At the end of the boom, the gripping head swings sideways on a 30 mm pin. This part is the bearing housing on that pin; it belongs to the swinging side.

From the middle of the pin's length, two 12 mm plates of the swinging hub stand with their outer faces at 37 mm each way, and your part joins them. The fixed fork's inner faces are at 39.25 mm. Two flanged bushes fit in from the ends: 30 mm bore, 34 mm outside, 26 mm long over a flange that is 42 mm across and 2 mm thick.

With a 600 kg slab held upright, its weight acts along the pin, and so does that of the pad frame and hub, about 120 kg. The slab's gripped face is 250 mm off the axis, so the middle of a 40 mm slab is at 270 mm; the frame and hub add 0.2 kN m. That gives 7.1 kN endways and a tilting moment of 1.8 kN m. The joint swings 91 degrees each way, outdoors. 300 a year.

The tilting moment matters most, so the bushes should sit as far apart as the fork allows. I run one sleeve the full 74 mm between the plates' outer faces. The flanges then stand 2 mm out and leave 0.25 mm of play at each fork face. The bush centres are 52 mm apart, so 1.8 kN m puts about 35 kN on each: 44 MPa over 30 x 26 mm.

The sleeve is turned from S355 hollow bar, 54 mm outside, for a wall of 10 mm round the 34 mm seat. Its end faces fully back the 42 mm flanges, which take the 7.1 kN endways.

It is welded into both plates, which would pull a finished bore out of true. The sleeve is therefore turned with a 32 mm bore, and the seat is bored to 34 mm H7 after welding, right through in one setting. A reamer won't do, as it follows the pulled bore. Chamfers of 0.8 mm lead the bushes in.

CAD program (build123d, mm):

```python
"""Swing boss, as bored after welding. It runs along z from one end face; the middle of the pin's length is at z = 37."""

from build123d import *

LEAD_IN = 0.8  # chamfer on bores, spigots and shaft ends
LUG_Y = 37
BUSH = {25: (28, 21.5, 35, 1.5), 30: (34, 26, 42, 2), 40: (44, 26, 53, 2)}  # ISO 3547 flanged bushes: seat, length, flange, its thickness


def turned(*profile):
    """The half section of a round piece, as (radius, z); a corner (radius, z, c) is chamfered."""
    with BuildSketch(Plane.XZ, mode=Mode.PRIVATE) as section:
        Polygon(*[p[:2] for p in profile], align=None)
        for radius, z, size in (p for p in profile if len(p) == 3):
            chamfer(section.vertices().sort_by_distance((radius, z, 0))[0], size)
    return section.sketch


outside = 54
pin = 30
length = 2 * LUG_Y

with BuildPart(mode=Mode.PRIVATE) as boss:
    seat = BUSH[pin][0] / 2
    revolve(turned((seat, 0, LEAD_IN), (outside / 2, 0, LEAD_IN), (outside / 2, length, LEAD_IN), (seat, length, LEAD_IN)), Axis.Z)

result = boss.part
```
